- Carries torque along a robot's forearm, from a gear wheel to a reducer, round a second shaft.
- Datum: the rear end of the wheel's splined hub.
- The hub's spline runs from 0 to 40 mm, the reducer's from 707 mm to a floor at 749 mm. Both are involute, module 1, 20° pressure angle, 48 teeth, 50 mm over the shaft's teeth.
- An M5 set screw in the hub, 17 mm from the datum, holds the shaft lengthwise.
- The inner shaft is 35 mm across and turns at its own speed.
- A 35 × 42 × 4 mm lip seal between the two shafts sits at 30 to 34 mm, and is pushed in from the rear.
- An outer lip seal for 50 mm runs at 58 to 66 mm.
- 82 N m peak, 1,025 rpm, both ways. Grease at the rear end. At the front, seals on the reducer's input keep its grease ahead of this shaft.
- 3,000 a year.

A shaft round another shaft has to be a tube. I saw it from tempered 42CrMo4, 50 mm with a 5 mm wall. The 40 mm bore clears the inner shaft by 2.5 mm a side. It is 746 mm long and starts 1 mm forward of the datum, which leaves 2 mm before the reducer's floor.

Each end has 42 mm of hobbed spline with a 2 mm lead-in. Behind it a groove 11 mm wide goes down to 45.2 mm, just under the spline's root, for the hob to run out. No bath reaches the front spline, so it is packed with grease at assembly. Between the grooves the tube is ground to 49.9 mm, and it is hardened where the outer seal runs.

The rear end is bored to 42 mm for 33 mm, and the inner seal rests on that shoulder. This is the weakest section, 45.5 mm outside and 42 inside. At 82 N m it sees about 16 MPa.

CAD program (CadQuery, mm):

```python
"""J4 drive shaft. Z = 0 is its rear end, 1 mm forward of the datum, and Z runs toward the reducer."""

import cadquery as cq
from math import acos, cos, degrees, pi, radians, sin, tan

BACKLASH = 0.05  # taken off each tooth


def polar(r, angle):
    return r * cos(radians(angle)), r * sin(radians(angle))


SPLINE_LENGTH = 42
SPLINE_LEAD = 2
SPLINE_RELIEF = (11, 2.4)  # width and depth of the groove that the hob runs out into
DRIVE_SHAFT = {"J4": (50, 5, 239, 985), "J5": (35, 5, 211, 1176), "J6": (18, 0, 170, 1224)}  # diameter, wall, from X, to X along the forearm, where the datum is at X = 238
SEAL_BORES = {"J4": ((42, 33), None), "J5": ((26, 20), (26, 20)), "J6": (None, None)}  # in the rear and the front end of each shaft: diameter, depth
TRACK_GRIND = 0.05  # a side: between their splines the shafts are ground, and they are hard where seals run


def half_gap(module, count, r, backlash=0):
    """Half the angle between two 20 degree involute teeth, at a radius."""
    pitch = module * count / 2
    roll = acos(min(1, pitch * cos(radians(20)) / r))
    return degrees(pi / 2 / count + backlash / 2 / pitch + tan(roll) - roll - tan(radians(20)) + radians(20))


def tooth_gaps(module, count, start, width):
    """The gaps between outer teeth, with a tooth on +X."""
    pitch = module * count / 2
    inner, outer = pitch - 1.25 * module, pitch + 1.2 * module
    radii = (inner, (inner + outer) / 2, outer)
    left, right = ([polar(r, side * half_gap(module, count, r, BACKLASH)) for r in radii] for side in (1, -1))
    gap = (
        cq.Workplane("XY")
        .moveTo(*left[0])
        .threePointArc(left[1], left[2])
        .lineTo(*right[2])
        .threePointArc(right[1], right[0])
        .close()
        .extrude(width)
        .val()
    )
    return (
        cq.Workplane("XY")
        .polarArray(0, 180 / count, 360, count)
        .eachpoint(lambda loc: gap.moved(loc), useLocalCoordinates=True)
        .translate((0, 0, start))
    )


def shaft_end(joint, seal_bore):
    """Half the section of one end of a drive shaft, from its bore round to its skin."""
    d, wall, _, _ = DRIVE_SHAFT[joint]
    r, bore, neck, shoulder = d / 2, d / 2 - wall if wall else 0, d / 2 - SPLINE_RELIEF[1], SPLINE_LENGTH + SPLINE_RELIEF[0]
    inside = [(bore, seal_bore[1]), (seal_bore[0] / 2, seal_bore[1]), (seal_bore[0] / 2, 0)] if seal_bore else [(bore, 0)]
    return inside + [(r - SPLINE_LEAD, 0), (r, SPLINE_LEAD), (r, SPLINE_LENGTH), (neck, SPLINE_LENGTH), (neck, shoulder), (r - TRACK_GRIND, shoulder)]


def shaft_blank(joint):
    _, _, x0, x1 = DRIVE_SHAFT[joint]
    rear, front = (shaft_end(joint, bore) for bore in SEAL_BORES[joint])
    return rear + [(r, x1 - x0 - z) for r, z in reversed(front)]


joint = "J4"
d, _, x0, x1 = DRIVE_SHAFT[joint]

shaft = cq.Workplane("XZ").polyline(shaft_blank(joint)).close().revolve(360, (0, 0, 0), (0, 1, 0))
for z in (0, x1 - x0 - SPLINE_LENGTH):
    shaft = shaft.cut(tooth_gaps(1, d - 2, z, SPLINE_LENGTH))

result = shaft
```
